Needed: a housing for the foot bearings of a vertical lift screw in a mobile cart. Heights count from the underside of the plate that carries it.

- Plate: 15 mm thick, with a 42.5 mm hole and three M5 threads on a 57 mm circle. Cap screws, heads 5 mm high.
- Radial bearing 15 × 28 × 7 mm, its lower face at height 0. A pulley turns 1 mm below, so nothing may hang lower.
- Thrust bearing 15 × 28 × 9 mm, under a screw collar 26 mm across, which reaches from 21 to 25 mm.
- At its lowest, the lifted plate, 110 × 90 mm with a 33 mm hole, must come to rest on this part at 26 mm and touch nothing else. Under it hang the heads of four M8 cap screws, 13 mm across and 8 mm high, 50 mm from the axis.
- Force: 2.5 kN downward, from the screw or the lifted plate.
- The surrounding column is 112 × 92 mm inside.
- Yearly need: 150.

All the interfaces are round and share one axis, so this is a turned piece, in mild steel, zinc plated.

The body is 42 mm across and passes through the plate. A flange of 72 × 5 mm lies on top, so the load presses it down and the three screws only hold it in place.

Below, a seat of 27.98 mm grips the radial bearing, which alone centres the screw. The thrust bearing sits in a looser bore of 28.2 mm, so the two do not fight. It rests on a ledge at 12 mm height, 28 mm across outside and 23 mm inside: 2.5 kN on 200 mm² is 12.5 MPa. But the ledge is too narrow: the balls run on a circle of about 22 mm, inside its edge, so the bearing's lower washer is held only at its rim and bends under the load. Bearing tables ask for a shoulder 20 mm inside at most. The ledge's upper 4 mm must be bored to 20 mm, which gives 300 mm² and 8.3 MPa; the lowest 1 mm stays at 23 mm, clear of the radial bearing's inner ring.

Above the flange, a neck 40 mm across rises to 26 mm and is the lift's lower stop. The screw heads end at 25 mm, so the descending plate lands on the neck with 1 mm to spare. Its own screw heads then end at 18 mm, 3 mm above the carrying plate and 7.5 mm outside the flange. It touches a ring between 33 and 39 mm, at about 7 MPa.

The model, in build123d:

```python
"""Bearing cartridge."""

import math
from build123d import *

CLEAR = {3: 3.4, 4: 4.5, 5: 5.5, 6: 6.6, 8: 9}
LEAD_IN = 0.5
TIGHT = 0.02  # seats of pressed pins and bearings are so much under size
SUMP_LOW = 82
SUMP_T = 15
COLUMN_Z = (118, 748)
NUT_PLATE_T = 10
NUT_PLATE_LOW = COLUMN_Z[0] - NUT_PLATE_T
THRUST_BEARING, SCREW_BEARING, THRUST_Z = (15, 28, 9), (15, 28, 7), 94  # 51102 and 6902
CARTRIDGE_D, CARTRIDGE_FLANGE, CARTRIDGE_T, CARTRIDGE_CIRCLE = 42, 72, 5, 57
DOWN = (Align.CENTER, Align.CENTER, Align.MAX)


def polar(radius, angle, centre=(0, 0)):
    return (centre[0] + radius * math.cos(math.radians(angle)), centre[1] + radius * math.sin(math.radians(angle)))


def ring_of(diameter, count, first=0, centre=(0, 0)):
    return [polar(diameter / 2, first + 360 * k / count, centre) for k in range(count)]


def facing(at, way, x_dir=None):
    """A place whose z axis points that way."""
    return Plane(at, z_dir=way, x_dir=x_dir or ((0, 1, 0) if abs(way[0]) > 0.9 else (1, 0, 0))).location


def sketch_of(points, plane=Plane.XY, radii=0):
    """A polygon. A corner's radius stands in radii, or third in its point, where a negative one is a chamfer."""
    radii = radii if isinstance(radii, list) else [p[2] if len(p) > 2 else radii for p in points]
    points = [tuple(p[:2]) for p in points]
    turn = sum(a[0] * b[1] - a[1] * b[0] for a, b in zip(points, [*points[1:], points[0]]))
    with BuildSketch() as outline:
        Polygon(*(points if turn > 0 else points[::-1]), align=None)
        for point, radius in zip(points, radii):
            corner = outline.vertices().sort_by_distance((*point, 0))[0]
            if radius > 0:
                fillet(corner, radius)
            elif radius < 0:
                chamfer(corner, -radius)
    return plane * outline.sketch


def section_of(profile):
    """Half the section of a turned piece, from its (diameter, z) corners."""
    return sketch_of([(p[0] / 2, *p[1:]) for p in profile], Plane.XZ)


def drilled(points, way, diameter, depth):
    """Holes that enter faces which look that way."""
    with Locations(*[facing(p, way) for p in points]):
        Cylinder(diameter / 2, depth, align=DOWN, mode=Mode.SUBTRACT)


def at_z(points, z):
    return [(x, y, z) for x, y in points]


Z = (0, 0, 1)
CARTRIDGE_SCREWS = ring_of(CARTRIDGE_CIRCLE, 3)
CARTRIDGE = [(THRUST_BEARING[1] - 5, SCREW_BEARING[2]), (SCREW_BEARING[1] - TIGHT, SCREW_BEARING[2]), (SCREW_BEARING[1] - TIGHT, 0, -LEAD_IN), (CARTRIDGE_D, 0, -1), (CARTRIDGE_D, SUMP_T), (CARTRIDGE_FLANGE, SUMP_T, -LEAD_IN),
             (CARTRIDGE_FLANGE, SUMP_T + CARTRIDGE_T, -LEAD_IN), (CARTRIDGE_D - 2, SUMP_T + CARTRIDGE_T), (CARTRIDGE_D - 2, NUT_PLATE_LOW - SUMP_LOW, -LEAD_IN), (THRUST_BEARING[1] + 0.2, NUT_PLATE_LOW - SUMP_LOW, -LEAD_IN),
             (THRUST_BEARING[1] + 0.2, THRUST_Z - SUMP_LOW), (THRUST_BEARING[1] - 5, THRUST_Z - SUMP_LOW)]

with BuildPart() as cartridge:
    revolve(section_of(CARTRIDGE), Axis.Z)
    drilled(at_z(CARTRIDGE_SCREWS, SUMP_T + CARTRIDGE_T), Z, CLEAR[5], CARTRIDGE_T)

result = cartridge.part
```
